Under a washing drone's hub, a 16 mm stainless pipe feeds a long lance and is gripped between two clamp halves; this is the lower half. The datum is the pipe's axis at the middle of the clamp, where the pipe points forward and 2° down. Two M4 screws come up from below, 15 mm to each side, through this part and the upper half into the hub. A downward knock of 40 N at the nozzle, levered about the pipe's rear end, presses on this part with roughly 350 N including the lance's weight. It is wet in use, and 100 a year are needed.

The cap is a small beam: the pipe pushes down in the middle and two screws hold it up, 30 mm apart. At 100 a year I print it in PA12 powder, which forms the 2° groove without a special set-up and does not scratch the pipe.

It is 42 mm wide, 26 mm long and reaches 13 mm below the pipe's axis. That leaves 5 mm under the pipe at the middle. With 350 N spread over the pipe's width, the bending moment is about 1.9 N m on 108 mm³, or 18 MPa. PA12 breaks at some 45 MPa.

The groove is cut to the pipe's own 16 mm. The cap's upper face stops 0.6 mm below the axis, so the screws close on the pipe before the two halves can meet. The upper half stops 0.6 mm above the axis, and with nothing in that 1.2 mm gap all their pull bends the 5 mm under the pipe. Only 0.5 N m on each M4 pulls with some 1250 N in all, which is 64 MPa, and PA12 breaks at 45 MPa. So a stop 10 mm across and 1 mm high stands round each screw hole, and the screws are tightened to 0.5 N m. The cap then bends by the last 0.2 mm only, at about 16 MPa, and the stops take the rest; even with the knock's 18 MPa on top it stays below 45 MPa. Prints vary, so with the screws finger-tight a feeler gauge must find 0.1 to 0.3 mm over each stop: 0.3 mm makes 24 MPa, or 42 MPa with the knock. The 26 mm length spreads the grip along the pipe. Corners have a 4 mm radius, and the screw holes are 4.5 mm.

CAD program (CadQuery, mm):

```python
"""Clamp cap."""

import cadquery as cq

CLEAR = {2.5: 2.9, 3: 3.4, 4: 4.5, 8: 9}  # clearance holes
DROOP = 2
FEED_D = 16
CLAMP_W = 42
CLAMP_L = 26
CLAMP_BOLT = 15
CAP_H = 13
STOP_D = 10
STOP_H = 1  # leaves 0.2 mm to the upper half, for the grip on the pipe

z0 = -CAP_H
z1 = -0.6
bolts = [(-CLAMP_BOLT, 0), (CLAMP_BOLT, 0)]

feed = (
    cq.Workplane("XY")
    .circle(FEED_D / 2)
    .extrude(CLAMP_L, both=True)
    .rotate((0, 0, 0), (1, 0, 0), 90 + DROOP)
)

# takes the screw's pull once the pipe is gripped
stops = (
    cq.Workplane("XY", origin=(0, 0, z1))
    .pushPoints(bolts)
    .circle(STOP_D / 2)
    .extrude(STOP_H)
)

result = (
    cq.Workplane("XY", origin=(0, 0, z0))
    .box(CLAMP_W, CLAMP_L, z1 - z0, centered=(True, True, False))
    .edges("|Z")
    .fillet(4)
    .cut(feed)
    .union(stops)
    .faces("<Z")
    .workplane(origin=(0, 0, z0))
    .pushPoints(bolts)
    .hole(CLEAR[4])
)
```
